- Holds a small gear motor in line with the feed screw of a portable roughness tester.
- Datum: the motor's axis and front face. The axis is level, 6 mm above a flat aluminium plate, which ends 2 mm ahead of that face.
- Motor: 12 wide, 10 high, 12 g. On its front face are a boss 4 mm across and 0.8 high, and two M1.6 threads 9 mm apart, side by side.
- Plate: two M2 threads, 7 mm ahead of the motor's face, 7 and 13 mm to one side of the axis.
- Coupling on the motor's shaft: 8 mm across, from 6.2 to 17.2 mm ahead of the face. It accepts 0.5 mm of offset.
- Room: 26 mm to the side with the threads, 12 mm to the other, 18 mm above the plate.
- Torque: below 30 N mm in a stall (estimate).
- 3,000 a year; oil mist is possible.

An upright face for the motor and a foot on the plate make an angle, so this is 1 mm stainless sheet, laser cut and bent once. There is no die to pay for and nothing to plate. A bent part is not exact, but the coupling accepts 0.5 mm of offset.

The upright is 12 mm high and has a 4.2 mm hole for the motor's boss, with a 1.8 mm hole each side for its screws. The motor sits against the rear face and the screws go in from the front.

The foot runs 10 mm forward, under the coupling. Only 1 mm is left between them, too little for a screw head, so both 2.4 mm foot holes lie to one side. That is why the bracket is 24 mm wide for a 12 mm motor. Foot and upright share the full width, which keeps the blank a plain rectangle with one straight bend.

The bend's outside radius is 2 mm. It starts just where the plate ends, so the foot lies flat.

The part in CadQuery (millimetres):

```python
"""Motor bracket.

x = 0 is the motor's front face, with its shaft toward -x, and z = 0 is the plate's top.
The motor's axis lies at y = -13, z = 6.
"""

import cadquery as cq

N20_APART = 9  # the two M1.6 threads, centre to centre
AXIS_Z = 22
SCREW_Y = -13
FRAME_Z = 13
FRAME_T = 3
PLATE_TOP = FRAME_Z + FRAME_T
MOTOR_X = 29.5
BRACKET_T, BRACKET_R, BRACKET_YS, BRACKET_FOOT, BRACKET_H = 1, 1, (-20.5, 3.5), 10, 12
BOSS_HOLE_D, MOTOR_HOLE_D = 4.2, 1.8
BRACKET_SCREWS = [(22.5, -6), (22.5, 0)]


t, (y0, y1) = BRACKET_T, BRACKET_YS
bend = BRACKET_R + t
bracket = (
    cq.Workplane("XZ", origin=(0, y0, 0))
    .moveTo(-BRACKET_FOOT, 0)
    .lineTo(-bend, 0)
    .tangentArcPoint((0, bend), relative=False)
    .lineTo(0, BRACKET_H)
    .lineTo(-t, BRACKET_H)
    .lineTo(-t, bend)
    .tangentArcPoint((-bend, t), relative=False)
    .lineTo(-BRACKET_FOOT, t)
    .close()
    .extrude(y0 - y1)
)
bracket = (
    bracket.copyWorkplane(cq.Workplane("YZ", origin=(0, SCREW_Y, AXIS_Z - PLATE_TOP)))
    .pushPoints([(0, 0)])
    .hole(BOSS_HOLE_D, t)
    .pushPoints([(-N20_APART / 2, 0), (N20_APART / 2, 0)])
    .hole(MOTOR_HOLE_D, t)
)
bracket = (
    bracket.copyWorkplane(cq.Workplane("XY", origin=(0, 0, t)))
    .pushPoints([(x - MOTOR_X, y) for x, y in BRACKET_SCREWS])
    .hole(2 * 1.2, t)
)

result = bracket
```
